An arm is wanted that carries a front castor of an indoor delivery robot on the rocking body of its drive wheel. Measured from the wheel axle in that body's middle plane, the body has a flat underside, 30 mm wide, from 24 to 84 mm ahead, with M6 threads at 34 and 74 mm; at 24 mm a lug drops down behind it. The castor's M10 stem stands 162 mm ahead and 40 mm to one side, with a 20 mm sleeve under the arm and a lock nut on top. A rubber buffer of 20 mm, 108 mm ahead and 12 mm to the same side, stops the swing from below. The castor's wheel runs 19 mm off its stem in any direction and pushes up with as much as 200 N. The floor is mopped daily. Each robot has a left and a right one, mirrored: 2,000 a year in all.

Left and right are mirrored, so a flat plate is the best shape: turned over, the same piece serves the other side. It is laser-cut from 8 mm S355 and zinc plated.

Bending is worst where the body's underside ends. From there to the stem it is 88 mm, plus 19 mm when the wheel points away: 200 N × 107 mm = 21.4 N m. A section of 30 × 8 mm has 320 mm³, so the stress is 67 MPa, well under the steel's 355.

The 30 mm width matches the body and covers the 20 mm buffer, which lies under the slanting part's centre line. The inside of the knee has a 30 mm radius, so no sharp corner sits next to the most loaded section. The rear end stops 0.2 mm short of the lug. That gap alone doesn't stop the arm from turning within the play of its screw holes, which is 0.3 mm each way, or 0.9° over the 40 mm between them. So the arm is pushed back flat against the lug while its screws are tightened, and their clamping then holds it square. Holes are 6.6 mm for the screws and 10.5 mm for the stem.

CAD program (build123d, mm):

```python
"""Castor arm. The left rocker's; turned over, it is the right one's.

x = 0 is the rocking body's middle plane, y = 0 the wheel axle, and -y is ahead; z = 0 is the middle of the arm's thickness.
"""

from build123d import *

CLEAR = {2.9: 3.4, 3: 3.4, 4: 4.5, 4.2: 4.5, 5: 5.5, 6: 6.6, 10: 10.5}  # clearance holes, ISO 273
ROCKER_X = 136
CARRIER_W = 30
CARRIER_FRONT = -84
LUG_L = 48
CAP_GAP = 0.2
ARM_T = 8
ARM_SCREW_Y = (-34, -74)
FRONT_CASTOR = (96, -162)
STEM_D = 10
ARM_REACH = Vector(FRONT_CASTOR[0] - ROCKER_X, FRONT_CASTOR[1] - CARRIER_FRONT)


def holes(points, d):
    """Round holes in the sketch at hand; one of a thread's own diameter is tapped."""
    with Locations(*points):
        Circle(d / 2, mode=Mode.SUBTRACT)


knee, heel = Vector(0, CARRIER_FRONT), -LUG_L / 2 - CAP_GAP
with BuildPart() as part:
    with BuildSketch() as plan:
        with Locations(knee):
            Rectangle(CARRIER_W, heel - CARRIER_FRONT, align=(Align.CENTER, Align.MIN))
        SlotCenterPoint(knee + ARM_REACH / 2, knee, CARRIER_W)
        fillet(plan.vertices().sort_by_distance(knee - (CARRIER_W / 2, 0))[0], CARRIER_W)
        fillet(plan.vertices().group_by(Axis.Y)[-1], 2)
        holes([(0, y) for y in ARM_SCREW_Y], CLEAR[6])
        holes([knee + ARM_REACH], CLEAR[STEM_D])
    extrude(amount=ARM_T / 2, both=True)

result = part.part
```
